This is the moving part of a spring-loaded check valve in a water pump. It opens and shuts 24 times a second and must seal against 207 bar.

Heights from the seat's flat face:
- Seat: 11.5 mm bore, flat out to 15 mm diameter
- Guide: a cage with a bore narrowing from 15.1 to 14.9 mm
- Stop: the end of a post, 5.6 mm across, at 6.5 mm; a lift of 2 to 3 mm is wanted
- Spring: 8 mm outside, 6.8 mm inside, round the post; it must stay centred on this part. Its far end rests at 11.1 mm, and it is 12.5 mm long when free

Water up to 60 °C, with fine grit at times. Demand is 36,000 a year.

The shut disc is a plate over an 11.5 mm hole. At 3 mm thick, 207 bar bends it to 1.24 × 20.7 × (5.75/3)² = 94 MPa, under half the yield of stainless 304, which also resists the water.

It is stamped from strip, and the same tool embosses the middle by 1 mm. The raised side is 6.6 mm across at its root and sits inside the 6.8 mm spring. Its top meets the post after 2.5 mm of lift. The hollow on the other side lies over the seat's bore, away from the sealing land.

The outside is 14.6 mm: 1.55 mm of overlap on the seat all round, and at least 0.15 mm of play in the guide. Tumbling removes the burrs, and the sealing side is lapped flat.

The part in CadQuery (millimetres):

```python
"""Valve disc. The embossed middle centres the spring; the other side is lapped."""

import cadquery as cq

DISC_D = 14.6
DISC_T = 3
DISC_BOSS_D = 4.6
DISC_BOSS = 1

result = (
    cq.Workplane("XZ")
    .polyline(
        [
            (0, DISC_BOSS),
            (DISC_BOSS_D / 2, DISC_BOSS),
            (DISC_BOSS_D / 2 + DISC_BOSS, 0),
            (DISC_D / 2, 0),
            (DISC_D / 2, DISC_T),
            (DISC_BOSS_D / 2 + DISC_BOSS, DISC_T),
            (DISC_BOSS_D / 2, DISC_T + DISC_BOSS),
            (0, DISC_T + DISC_BOSS),
        ]
    )
    .close()
    .revolve(360, (0, 0, 0), (0, 1, 0))
)
```
